- Cover for the lit mirror in a car sun visor.
- Datum: hinge axis; x from the middle, y toward the finger edge, z toward the outer face.
- Frame opening: 160 mm wide, y = −5.2 to 71.8, its finger edge bowed out by 1.2 mm. Corner radii are 4 mm at the hinge and 9 mm at the finger edge. The rim's face is at z = 4, with a finger recess 38 mm wide.
- Two 2 mm hinge pins, x = ±23.8 to ±81.8, held by the frame up to |x| = 30 and from 79.4 outward.
- Leaf springs at x = ±42, 16 mm wide, crest at y = 1.3, z = −4.6, falling 4° rearward. They push up with 6 N when shut and 22 N at most.
- A switch blade at x = 0 must be held down to z = −7.3 under the axis when shut, and freed on opening.
- Lamp lenses reach z = 0.5.
- Two rests on the frame, 2 mm wide, at x = ±42 by the finger edge, stop the shut lid at z = 0.
- Opens at least 95°, with at most 3 N at the finger edge, and stays at either end.
- 100,000 a year, up to 80 °C.

The lid must snap both ways and work the switch, so all its cams are moulded in one piece with it, in PC-ABS.

It is a shallow tray of 158.6 × 75 mm, with a 2 mm wall and a 4 mm skirt. That leaves 0.7 mm at the sides and 1.5 mm over the lenses. A lip raised 1.8 mm over the recess gives the finger a hold.

Each spring cam has a 1 mm nose radius centred 7 mm from the axis. Shut, it lies 54° behind the lowest point, so the leaf pushes the lid closed: 2 × 6 N × 5.9 mm = 71 N mm, or 1 N at the finger edge. Opening carries the nose over the crest, and the same leaf then pushes the lid open. Each cam is four 1.3 mm ribs, so the outer face doesn't sink.

The pins pass through end knuckles and through the cams, so the frame takes the leaves' force close by. A middle cam reaches 7.3 mm straight down to hold the blade, and swings clear as the lid opens.

The part in FreeCAD (millimetres):

```python
"""Lid. Covers the mirror. Two pointed cams, with silicone grease, snap over the leaf springs and keep them clear of the rear edge.
A third holds the switch open.
The origin is not the hinge axis but the middle of the mirror frame: the axis lies at y = 33.3, z = 10.5, and y points away from the finger edge."""

import FreeCAD as App
import Part
from FreeCAD import Vector
from math import acos, atan2, cos, hypot, pi, radians, sin, tan

DRAFT = 1
WALL = 2
FRAME_W, FRAME_H, FRAME_R, FRAME_BOW = 170, 87, 14, 1.2  # radius: bottom corners
RIM_W, RIM_TOP, TRAY = 5, 14.5, 3  # TRAY: how far the frame's wall below the rim stands inside the rim's outer edge
SCOOP_W = 38
LIP_H = 1.8
LIP_SLOPE = 10
LID_GAP = 0.7
HINGE_GAP = 1.2
LID_H = 4
LID_EDGE = 3
LID_Y, LID_Z = FRAME_H / 2 - RIM_W - HINGE_GAP - LID_H, RIM_TOP - LID_H  # hinge axis
AXLE_D = 2
AXLE_L = 58
KNUCKLE_R = 2.6
KNUCKLE_X = (70.8, 78.3)
AXLE_X = FRAME_W / 2 - TRAY - AXLE_L - 0.2
CAM_X, CAM_W, CAM_ARM, CAM_ANGLE, NOSE_R, SWITCH_ARM = 42, 1.3, 7, 54, 1, 6.3
CAM_RIBS = (-4.5, -1.5, 1.5, 4.5)  # a spring cam is four thin ribs, so that the lid's face doesn't sink
NOSE = (LID_Y + CAM_ARM * sin(radians(CAM_ANGLE)), LID_Z - CAM_ARM * cos(radians(CAM_ANGLE)))


def outline(corners, inset, z):
    """A wire at height z from corners (x, y, radius), moved inwards by the inset."""
    points = [Vector(x, y, z) for x, y, _ in corners]
    bends = []
    for (_, _, radius), before, point, after in zip(corners, points[-1:] + points[:-1], points, points[1:] + points[:1]):
        back = (before - point).normalize()
        ahead = (after - point).normalize()
        inward = (back + ahead).normalize()
        half = back.getAngle(ahead) / 2
        corner = point + inward * (inset / sin(half))
        r = radius - inset if radius else 0
        reach = r / tan(half)
        bends.append((corner + back * reach, corner + inward * (r / sin(half) - r), corner + ahead * reach, r))
    edges = []
    for (start, mid, end, r), following in zip(bends, bends[1:] + bends[:1]):
        if r:
            edges.append(Part.Arc(start, mid, end).toShape())
        edges.append(Part.LineSegment(end, following[0]).toShape())
    return Part.Wire(edges)


def prism(corners, inset, z0, z1):
    """A solid on an outline from z0 to z1, narrowing by the draft."""
    top_inset = inset + (z1 - z0) * tan(radians(DRAFT))
    return Part.makeLoft([outline(corners, inset, z0), outline(corners, top_inset, z1)], True, True)


def round_top(solid, radius):
    top = max(solid.Faces, key=lambda face: face.CenterOfMass.z)
    return solid.makeFillet(radius, top.Edges)


def bezel(inset, top_r, drop):
    """The mirror frame's outline; its lower edge bows out."""
    x, y = FRAME_W / 2 - inset, FRAME_H / 2 - inset
    return [
        (0, -y, 800),
        (x, FRAME_BOW - y, FRAME_R - inset),
        (x, y - drop, top_r),
        (-x, y - drop, top_r),
        (-x, FRAME_BOW - y, FRAME_R - inset),
    ]


def swell(drop):
    """The form of the lid's finger lip, so far under its face."""
    radius = SCOOP_W**2 / 8 / LIP_H + LIP_H / 2
    return (
        Part.makeCylinder(radius, 17, Vector(0, radius, -3))
        .rotated(Vector(0, 0, 0), Vector(1, 0, 0), -90 - LIP_SLOPE)
        .translated(Vector(0, RIM_W + LID_GAP - FRAME_H / 2, RIM_TOP + LIP_H - drop))
    )


def under_lip():
    x, y = (SCOOP_W - 8) / 2, FRAME_H / 2
    scoop = prism([(-x, -y, 0), (x, -y, 0), (x, 0, 0), (-x, 0, 0)], 0, LID_Z - 1, RIM_TOP + 1)
    return swell(WALL - 0.2).common(scoop)


def cam_rib(x):
    top = RIM_TOP - WALL + 0.3
    w0, w1 = CAM_W / 2 - top * tan(radians(0.6)), CAM_W / 2
    profile = Part.makePolygon([
        Vector(x - w0, 0, 0),
        Vector(x + w0, 0, 0),
        Vector(x + w1, 0, top),
        Vector(x - w1, 0, top),
        Vector(x - w0, 0, 0),
    ])
    return Part.Face(profile).extrude(Vector(0, FRAME_H, 0))


def hull(x, discs):
    """The taut outline, at x, around discs (y, z, radius) in counterclockwise order. The first is a mere point."""
    normals = [
        atan2(z1 - z0, y1 - y0) - acos((r0 - r1) / hypot(y1 - y0, z1 - z0))
        for (y0, z0, r0), (y1, z1, r1) in zip(discs, discs[1:] + discs[:1])
    ]
    first = last = Vector(x, discs[0][0], discs[0][1])
    edges = []
    for (y, z, r), a0, a1 in zip(discs[1:], normals, normals[1:]):
        middle = a0 + (a1 - a0) % (2 * pi) / 2
        start, mid, end = [Vector(x, y + r * cos(a), z + r * sin(a)) for a in (a0, middle, a1)]
        edges.append(Part.LineSegment(last, start).toShape())
        if r:
            edges.append(Part.Arc(start, mid, end).toShape())
        last = end
    edges.append(Part.LineSegment(last, first).toShape())
    return Part.Face(Part.Wire(edges))


edge = bezel(RIM_W + LID_GAP, 4.5, HINGE_GAP - LID_GAP)
under = RIM_TOP - WALL
room = round_top(prism(edge, WALL, LID_Z, under), LID_EDGE - WALL)
lid = round_top(prism(edge, 0, LID_Z, RIM_TOP), LID_EDGE)
lid = lid.fuse(swell(0).common(prism(edge, 0, LID_Z + 1.5, RIM_TOP + LIP_H + 1)))
lid = lid.cut(room).cut(under_lip())

root = [(LID_Y + 2.5, under + 0.3, 0), (LID_Y - 3.5, under + 0.3, 0)]
spring_cam = [
    root[1],
    (LID_Y, LID_Z, KNUCKLE_R),  # the hinge pin runs through the spring cams
    (*NOSE, NOSE_R),
    root[0],
]
switch_cam = [
    root[1],
    (LID_Y, LID_Z - SWITCH_ARM, NOSE_R),
    (LID_Y + LID_H - 0.1, LID_Z + 0.2, 0),
    root[0],
]
for x, cam in (*((side * CAM_X + x, spring_cam) for side in (1, -1) for x in CAM_RIBS), (0, switch_cam)):
    lid = lid.fuse(hull(x - CAM_W, cam).extrude(Vector(2 * CAM_W, 0, 0)).common(cam_rib(x)))

for side in (1, -1):  # knuckles
    x = side * KNUCKLE_X[0]
    profile = Part.makePolygon([
        Vector(x, LID_Y - KNUCKLE_R, LID_Z - KNUCKLE_R),
        Vector(x, LID_Y + KNUCKLE_R, LID_Z - KNUCKLE_R),
        Vector(x, LID_Y + KNUCKLE_R + 0.1, under + 0.3),
        Vector(x, LID_Y - KNUCKLE_R - 0.1, under + 0.3),
        Vector(x, LID_Y - KNUCKLE_R, LID_Z - KNUCKLE_R),
    ])
    knuckle = Part.Face(profile).extrude(Vector(side * (KNUCKLE_X[1] - KNUCKLE_X[0]), 0, 0))
    lower_edges = [
        e for e in knuckle.Edges
        if e.BoundBox.ZMax < LID_Z - KNUCKLE_R + 0.1 and e.BoundBox.YLength < 0.1
    ]
    knuckle = knuckle.makeFillet(KNUCKLE_R - 0.1, lower_edges)
    bore = Part.makeCylinder(
        (AXLE_D + 0.1) / 2, AXLE_L, Vector(side * AXLE_X, LID_Y, LID_Z), Vector(side, 0, 0)
    )
    lid = lid.fuse(knuckle).cut(bore)

result = lid.removeSplitter()
Part.show(result)
```
